The motor of a micro servo needs a pinion on its shaft, driving a 49-tooth acetal wheel at 49:9. That wheel has module 0.2, 20°, a profile shift of -0.6 and a tip diameter of 10 mm; its axis is 5.8 mm from the motor's. Taking the pinion's underside as zero, the wheel's face lies between 0.1 and 0.9, the case's deck is at -0.1 and the shaft ends at 1.6. The shaft is Ø1 steel with a straight knurl of twelve ridges, Ø1.08 over the peaks, from 0.2 to 1.4. The pinion must not slip on it at the motor's stall torque of 1.5 mN·m, nor when reversing from 23,500 rpm. There is a trace of grease. Annual quantity: 500,000.

Nine teeth on a 1 mm shaft leave very little material. With the root at Ø1.48 and a Ø0.98 bore, the wall is 0.25 mm, and the knurl stretches it further. That calls for a tough plastic, so I choose nylon (PA6), which yields round the ridges where a brittle material would split. Nylon also wears well against the acetal wheel at this speed.

A positive shift of 0.6 thickens the teeth at their roots and brings the tips to Ø2.38. The tooth load is only 1.5 mN·m / 0.85 mm = 1.8 N.

The mating face is 0.8 mm wide, but I make the pinion 1.6 mm long, so that it covers the whole knurl and ends level with the shaft. It is a plain toothed tube that pulls straight out of the mould.

The part in build123d (millimetres):

```python
"""Motor pinion."""

import math
from build123d import *

STACK_CENTRES = 6.1
MOTOR_CENTRES = 5.8
MESHES = [
    (0.2, 9, 49, 0.6, 1.19, 5, MOTOR_CENTRES),
    (0.25, 10, 39, 0.15, 1.56, 5, STACK_CENTRES),
    (0.3, 10, 30, 0.3, 1.9, 4.75, STACK_CENTRES),
    (0.4, 7, 22, 0.55, 1.95, 4.92, STACK_CENTRES),
]
PRESSURE_ANGLE, BACKLASH, ROOT_ROUND = 20, 0.1, 0.35  # backlash and height of the round root in modules
TIP_ROOM = 0.06  # under every tooth tip
PINION_FACE = 1.6
PINION_BORE = 0.98
UP = (Align.CENTER, Align.CENTER, Align.MIN)


def polar(r, angle):
    return r * math.cos(angle), r * math.sin(angle)


def involute(angle):
    return math.tan(angle) - angle


def gear_outline(module, teeth, shift, root, tip, first):
    """Involute teeth with round roots, between two radii; the first tooth points along the angle first."""
    pressure, pitch = math.radians(PRESSURE_ANGLE), math.tau / teeth
    base, foot = module * teeth / 2 * math.cos(pressure), root + ROOT_ROUND * module
    thick = (math.pi / 2 + 2 * shift * math.tan(pressure) - BACKLASH / 2) / teeth + involute(pressure)
    start = max(base, foot)
    flank = [(r, thick - involute(math.acos(base / r))) for r in (start + (tip - start) * (k / 4) ** 1.5 for k in range(5))]
    low, high = flank[0][1], flank[-1][1]
    with BuildLine(mode=Mode.PRIVATE) as tooth:
        for side in (-1, 1):
            Spline(*(polar(r, side * half) for r, half in flank))
            if base > foot:
                Line(polar(foot, side * low), polar(base, side * low))
        ThreePointArc(polar(tip, -high), (tip, 0), polar(tip, high))
        ThreePointArc(polar(foot, low), polar(root, pitch / 2), polar(foot, pitch - low))
    rim = Wire([edge.rotate(Axis.Z, first + k * 360 / teeth) for k in range(teeth) for edge in tooth.edges()])
    return Face(rim)


def pinion_outline(mesh, toward):
    """A tooth points toward the wheel that it drives."""
    module, teeth, _, shift, tip, wheel_tip, centres = MESHES[mesh]
    return gear_outline(module, teeth, shift, centres - wheel_tip - TIP_ROOM, tip, toward)


with BuildPart() as pinion:
    extrude(pinion_outline(0, 180), amount=PINION_FACE, dir=(0, 0, 1))
    Cylinder(PINION_BORE / 2, PINION_FACE, align=UP, mode=Mode.SUBTRACT)

result = pinion.part
```
